- Soft edge along the side of a slow, very heavy driverless vehicle. It must switch on touch and then give way while the vehicle stops.
- 20 a year, outdoors in sun and rain.
- Datum: the flat wall behind it and its mid length. Corner bumpers begin at ±1,825.
- Held by a tapped bar, 25 x 6 mm, lying inside it; M6 screws come through the wall at ±300, ±900 and ±1,580.
- Houses a contact strip switch, 14 x 5 mm, along the whole length. The strip's lead, 5 mm, enters through the wall 145 mm from one end.
- After the switch closes, the vehicle needs 47 mm to stop.

The section is constant over 3,650 mm, so it is an extruded EPDM profile, cut to length and pierced. EPDM stands sun and rain.

Working outward from the wall, 4 mm of rubber lies behind the bar's slot and 3 mm in front of it. Then comes a hollow chamber from 13 to 65 mm, which gives 52 mm of crush for the 47 that are needed. A 3 mm web closes it and backs the contact strip, so the strip has something to be pressed against and switches before the chamber folds. Another 5 mm covers the strip, which makes 78 mm in all.

The profile tapers from 44 mm high at the wall to 26 at the nose, with chamber walls of about 4.5 mm. Two low ribs run along each flank. The screw holes are 7 mm, the lead's 8.

CAD program (CadQuery, mm):

```python
"""Side bumper."""

import cadquery as cq

HALF_L = 1980
LEAD_HOLE = 8
BUMPER_DEEP = 78
BUMPER_H = 44
BUMPER_NOSE = 26
BUMPER_LEG = 155
BUMPER_RIBS, BUMPER_RIB_W, BUMPER_RIB_H = (20, 54), 4, 1.5  # along its flanks, so far from the wall
BUMPER_WALL = 4
RAIL_W = 25
RAIL_T = 6
STRIP_W = 14
STRIP_T = 5
STRIP_OUT = 68
CHAMBER = (BUMPER_WALL + RAIL_T + 3, STRIP_OUT - 3)  # 52 of crush; loaded, the vehicle stops from 0.25 m/s in 47
SIDE_BUMPER_L = 2 * (HALF_L - BUMPER_LEG)
LEAD_IN = 145
SIDE_RAIL_SCREWS = [(x, 0) for x in (-1580, -900, -300, 300, 900, 1580)]


def bumper_outline(length, ribs=()):
    """The bumper's section: x out from the wall, y up."""
    outline = (
        cq.Workplane("XY")
        .polyline([(0, -BUMPER_H / 2), (BUMPER_DEEP, -BUMPER_NOSE / 2), (BUMPER_DEEP, BUMPER_NOSE / 2), (0, BUMPER_H / 2)])
        .close()
        .extrude(length / 2, both=True)
        .edges("|Z and >X")
        .fillet(9)
    )
    for x in ribs:
        rib_h = BUMPER_H - (BUMPER_H - BUMPER_NOSE) * x / BUMPER_DEEP + 2 * BUMPER_RIB_H
        outline = outline.union(cq.Workplane("XY").center(x, 0).box(BUMPER_RIB_W, rib_h, length))
    return outline


def bumper_chambers(length):
    """Rail slot, crush chamber and the pocket of the contact strip."""
    return (
        cq.Workplane("XY")
        .moveTo(BUMPER_WALL + RAIL_T / 2, 0)
        .rect(RAIL_T, RAIL_W + 0.6)
        .polyline([(CHAMBER[0], -16), (CHAMBER[1], -10), (CHAMBER[1], 10), (CHAMBER[0], 16)])
        .close()
        .moveTo(STRIP_OUT + STRIP_T / 2, 0)
        .rect(STRIP_T, STRIP_W + 0.4)
        .extrude(length / 2, both=True)
    )


def bumper(length, screws):
    """Extruded along Z."""
    screw_holes = cq.Workplane("YZ").pushPoints([(y, z) for z, y in screws]).circle(7 / 2).extrude(CHAMBER[0] + 1)
    lead_hole = cq.Workplane("YZ").center(0, LEAD_IN - length / 2).circle(LEAD_HOLE / 2).extrude(STRIP_OUT + 2)
    return bumper_outline(length, BUMPER_RIBS).cut(bumper_chambers(length)).cut(screw_holes).cut(lead_hole)


result = bumper(SIDE_BUMPER_L, SIDE_RAIL_SCREWS)
```
